A technician sets a gas regulator by hand with this part. It sits on the setting screw between two nuts. Heights are from the top of the lower nut.

- Screw: M8 with two flats, 6.0 mm apart, from 1.5 mm down to 8.3 mm up. Torque about 0.8 N m, 2 N m at most.
- Upper nut: 13 mm across flats, 4 mm high, tightened with a socket from above.
- The regulator's tower, 34 mm across, stands below. Its top is 12.2 mm down with the screw backed out to its stop and 4 mm down at the highest setting. Cover it at every setting.
- Cap: 28 mm across, 1.5 mm thick, underside 8.8 mm up, flush with the top. Its two opposite hooks are 5 mm wide and 24.5 mm across, with barbs to 25.4 mm that catch 4.0 mm up; they reach down to 2.0 mm up. A blade must be able to prise the cap out.
- Room: 55 mm across, up to 22 mm high. A cable conduit passes beside the knob, 27.8 mm from the screw's axis.
- 0 to 52 °C, indoors; 1,500 a year.

The knob is a hollow shell with a web that the two nuts clamp. Phenolic suits this, because it hardly creeps under the nuts. The web is 4 mm thick: with the 4 mm nut it uses 8 of the 8.3 mm of screw. Its hole has flats about 6.2 mm apart, so torque doesn't rely on the nuts' friction.

Six lobes bring the grip to 53 mm across. At 0.8 N m the fingers push with 0.8 / 0.0265 = 30 N.

The skirt hangs 28.7 mm below the web, so it still covers the tower's top by 16.5 mm with the screw backed out. Its bore, 41 mm at the mouth, clears the tower.

Above the web a well, 24.6 mm wide at its foot, takes the socket. Two windows in the web reach under the well's wall, and the barbs catch there. The cap lies in a 28.3 mm recess with a notch for the blade. The notch is 2.5 mm deep and runs inward into the well. If it were only as deep as the recess, 1.5 mm, a blade would meet the cap's edge but couldn't get under it; the further 1 mm lets the blade's tip in below the cap. The shell's roof is 4 mm thick, which keeps 1.5 mm between the notch's floor and the hollow's top; a 3 mm roof would leave only 0.5 mm.

The shell is injection moulded and parted under the lobes. Above that line the body tapers by 3 degrees and the lobes by 1.

The part in build123d (millimetres):

```python
"""Knob. Z = 0 is the skirt's mouth, 28.7 below the top of the lower nut.

BOSS_TOP (the tower's top), KNOB_Z, NUT_Z and WEB_Z are heights from the regulator's base.
"""

from math import hypot
from build123d import *

M8 = (8, 1.25, 6.8)
BOSS_TOP = 89.5
SCREW_AF = 6
NUT_T = 4
TURNS = 5.75
KNOB_Z, KNOB_H, KNOB_D, KNOB_TOP_D, LOBES, LOBE_R, LOBE_REACH, LOBE_Z, LOBE_TOP = 72, 39, 45, 41.5, 6, 4.5, 26.5, 7, 37.5
BLUE_CAP_D, BLUE_CAP_T, PRY_NOTCH_W, PRY_NOTCH_DEPTH, PRY_NOTCH_TURN = 28, 1.5, 3, 2.5, -25
KNOB_WALL, KNOB_ROOF, KNOB_WELL_D, WELL_FOOT_D, WEB_T = 2, 4, 25, 24.6, 4
HOOK_W = 5
HOOK_T = 1
NUT_Z = BOSS_TOP + TURNS * M8[1]  # at the highest setting the lower nut stops on the tower's top
WEB_Z = NUT_Z + NUT_T
CUT = Mode.SUBTRACT


def turned(*outline, mode=Mode.ADD, on=Plane.XY):
    """Revolves an outline of (diameter, height) about the plane's normal."""
    with BuildSketch(Plane(on.origin, on.x_dir, -on.y_dir)) as section:
        Polygon(*[(d / 2, z) for d, z in outline], align=None)
    revolve(section.sketch, Axis(on.origin, on.z_dir), mode=mode)


def rod(d, low, high, mode=Mode.ADD, on=Plane.XY):
    turned((0, low), (d, low), (d, high), (0, high), mode=mode, on=on)


def rims(d, *heights):
    """The round edges of that diameter at those heights."""
    circles = edges().filter_by(GeomType.CIRCLE)
    return [e for e in circles if abs(2 * e.radius - d) < 1e-3 and any(abs(e.arc_center.Z - z) < 1e-3 for z in heights)]


def level(z, at=(0, 0), up=1):
    return Plane((*at, z), x_dir=(1, 0, 0), z_dir=(0, 0, up))


def lobe_outline(d, r):
    with BuildSketch() as s:
        Circle(d / 2)
        with PolarLocations(LOBE_REACH - LOBE_R, LOBES):
            Circle(r)
        fillet([v for v in s.vertices() if abs(hypot(v.X, v.Y) - d / 2) < 1e-3], LOBE_R)
    return s.sketch


web = WEB_Z - KNOB_Z
with BuildPart() as p:
    turned((0, LOBE_Z), (KNOB_D, LOBE_Z), (KNOB_TOP_D, KNOB_H), (0, KNOB_H))
    fillet(rims(KNOB_TOP_D, KNOB_H), 2.5)
    with BuildPart():
        for z, d, r in ((LOBE_Z, KNOB_D, LOBE_R), (LOBE_TOP, KNOB_TOP_D, LOBE_R - 0.6)):
            with BuildSketch(level(z)):
                add(lobe_outline(d - 0.6, r))
        loft()
        fillet(edges().group_by(Axis.Z)[-1], 3)
    turned((0, 0), (KNOB_D - 0.5, 0), (KNOB_D - 0.2, LOBE_Z), (0, LOBE_Z))
    turned((0, 0), (KNOB_D - 2 * KNOB_WALL, 0), (KNOB_TOP_D - 2 * KNOB_WALL, KNOB_H - KNOB_ROOF), (KNOB_WELL_D + 7, KNOB_H - KNOB_ROOF), (KNOB_WELL_D + 6, web), (0, web), mode=CUT)
    turned((0, web + WEB_T), (WELL_FOOT_D, web + WEB_T), (KNOB_WELL_D, KNOB_H), (0, KNOB_H), mode=CUT)
    rod(BLUE_CAP_D + 0.3, KNOB_H - BLUE_CAP_T, KNOB_H, CUT)
    with BuildSketch(level(KNOB_H)):
        with PolarLocations(BLUE_CAP_D / 2 + 0.3, 1, PRY_NOTCH_TURN):  # lets a blade in under the cap, and opens into the well
            SlotCenterPoint((-PRY_NOTCH_W / 2, 0), (0, 0), PRY_NOTCH_W)
    extrude(amount=-PRY_NOTCH_DEPTH, mode=CUT)
    with BuildSketch(level(web)):
        Circle(M8[0] / 2 + 0.2)
        Rectangle(2 * M8[0], SCREW_AF + 0.25, mode=Mode.INTERSECT)
        with PolarLocations(WELL_FOOT_D / 2 - HOOK_T / 2, 2, PRY_NOTCH_TURN + 90):  # windows, in which the cap's hooks catch under the well's wall
            Rectangle(HOOK_T + 2, HOOK_W + 1)
    extrude(amount=WEB_T, taper=0.7, mode=CUT)

result = p.part
```
